Design the rear leg of a toy quadcopter that weighs 58 g. Two runners carry the front, and they end near y 1. This leg is the third support and should also look like an aircraft's fin.

Positions are in mm: y aft, z up from the floor, x = 0 on the centreline.

- The boom's underside slopes from z 25.8 at y 37.2 to z 26.6 at y 41.2. It is about 17 wide.
- At those two places are round sockets, 2.75 across at their top, z 31.4, with 2 free above, and widening by 0.6 degrees a side toward the mouth.
- Floor contact between y 55 and y 70. Nothing may reach behind y 70, to stay clear of the tail rotor's stream.
- Worst load: a tail-first fall from 1 m, 0.57 J.
- It goes in by hand.
- Moulds open in a straight line; 100,000 pieces a year.

The leg has to reach some 25 mm aft of its sockets and give way in a fall without snapping. PP does that at low weight, and injection moulding suits the curved outline.

The fin sweeps back from the boom to a rounded toe that touches the floor at y 65, ahead of the rotor's stream. It is 5 mm wide at the floor and widens to about 9 mm at the boom, where the bending is greatest.

A solid fin of that width would be heavy and would sink as it cools. Both flanks are therefore recessed, leaving a 1 mm web on the middle plane inside a 0.8 mm rim. The mould parts on that plane and opens sideways, so both recesses come free without slides.

Two pegs, 2.8 mm at the top of their taper, wedge in the 2.75 mm sockets and stop the fin from turning. Their split ends carry 0.3 mm barbs that snap over the sockets' top.

The model, in CadQuery:

```python
"""Tail fin."""

from math import radians, tan
import cadquery as cq

FINE_DRAFT = 0.6
BELLY_Z = 19.8
KEEL = [(11, BELLY_Z), (17, 21.4), (55, 29.6), (63.5, 33.6), (69, 39.8), (71, 40.6)]
PEG_D = 2.8
PRONG_L, PEG_SLOT, BARB, BARB_H, BARB_PLAY = 4, 1, 0.3, 1.3, 0.15
FIN_PEGS = (37.2, 41.2)
FIN_SOCKET_Z = 31.4
FIN_FRONT = [(35.4, 25.8), (35.8, 21.8), (37.8, 17.5), (42, 12.4), (47.6, 8.5), (54.5, 4.5), (60.8, 1.1), (65, 0)]
FIN_BACK = [(65.9, 3.8), (63, 3.8), (59.8, 5.3), (52.6, 10.3), (46.8, 16.2), (43.8, 22), (43, 27.4)]
FIN_TOE = (67.6, 1.9)
FIN_W, FIN_TAPER, FIN_RIM, FIN_WEB = 5, 4.3, 0.8, 1


def slope(angle):
    return tan(radians(angle))


def along(points, at):
    """The height of a broken line of (place, height) points, level beyond its ends."""
    if at <= points[0][0]:
        return points[0][1]
    for (a, low), (b, high) in zip(points, points[1:]):
        if at < b:
            return low + (high - low) * (at - a) / (b - a)
    return points[-1][1]


def across(profile, half):
    """A side profile of (y, z) points, extruded to both sides."""
    return cq.Workplane("YZ").polyline(profile).close().extrude(half, both=True)


def web(profile, thickness):
    """A profile of (x, z) points, extruded across y."""
    return cq.Workplane("XZ").polyline(profile).close().extrude(thickness / 2, both=True)


def turned(profile):
    """A profile of (radius, z) points, revolved about z."""
    return cq.Workplane("XZ").polyline(profile).close().revolve(360, (0, 0, 0), (0, 1, 0))


def post(d, start, end, draft=FINE_DRAFT):
    """A round post or pin along z, d across at start, that narrows toward end by its draft."""
    return turned([(0, start), (d / 2, start), (d / 2 - abs(end - start) * slope(draft), end), (0, end)])


def peg(start, top):
    """A peg, solid at its root and tight in its tapered hole. The barbs of its split end spring out over the socket's top, and are pinched together to take it out"""
    r, ledge = PEG_D / 2, top + BARB_PLAY
    barb = turned([(0, ledge), (r, ledge), (r, ledge + 0.25), (r - BARB - 0.15, top + BARB_H), (0, top + BARB_H)])
    slot = cq.Workplane("YZ").center(0, top).slot2D(2 * PRONG_L, PEG_SLOT, 90).extrude(PEG_D, both=True)
    return (
        post(PEG_D, ledge, start, -FINE_DRAFT)
        .union(barb.translate((0, -BARB, 0)))
        .union(barb.translate((0, BARB, 0)))
        .cut(slot)
    )


def fin_outline(x, inset):
    """The tail fin's side outline, set in by inset; its root runs on into the belly."""
    edge = cq.Edge.makeSpline([cq.Vector(x, y, z) for y, z in (*FIN_FRONT, FIN_TOE, *FIN_BACK)])

    def spot(t):
        return edge.positionAt(t) + cq.Vector(1, 0, 0).cross(edge.tangentAt(t)) * inset

    sides = [
        cq.Edge.makeSpline(
            [spot(a + (b - a) * k / 8) for k in range(9)],
            tangents=[edge.tangentAt(a), edge.tangentAt(b)],
        )
        for a, b in ((0, 0.46), (0.46, 0.6), (0.6, 1))
    ]
    return cq.Wire.assembleEdges([*sides, cq.Edge.makeLine(spot(1), spot(0))])


def loft(*outlines):
    return cq.Workplane(obj=cq.Solid.makeLoft(list(outlines), True))


def make_fin():
    def root(drop):
        return across([(y, along(KEEL, y) - drop) for y in (30, 50)] + [(50, 40), (30, 40)], 8)

    wide = FIN_W / 2 + 30 * slope(FIN_TAPER)
    lean = wide * slope(1)
    pocket = loft(
        fin_outline(FIN_WEB / 2, FIN_RIM + lean), fin_outline(wide + 1, FIN_RIM - 0.02)
    ).cut(root(FIN_RIM + 0.3))
    fin = (
        loft(fin_outline(0, 0), fin_outline(wide, lean))
        .cut(web([(FIN_W / 2, -1), (wide, 30), (10, 30), (10, -1)], 160))
        .cut(root(0))
        .cut(pocket)
        .mirror("YZ", union=True)
    )
    for y in FIN_PEGS:
        fin = fin.union(peg(along(KEEL, y) - 0.5, FIN_SOCKET_Z).translate((0, y, 0)))
    return fin


result = make_fin()
```
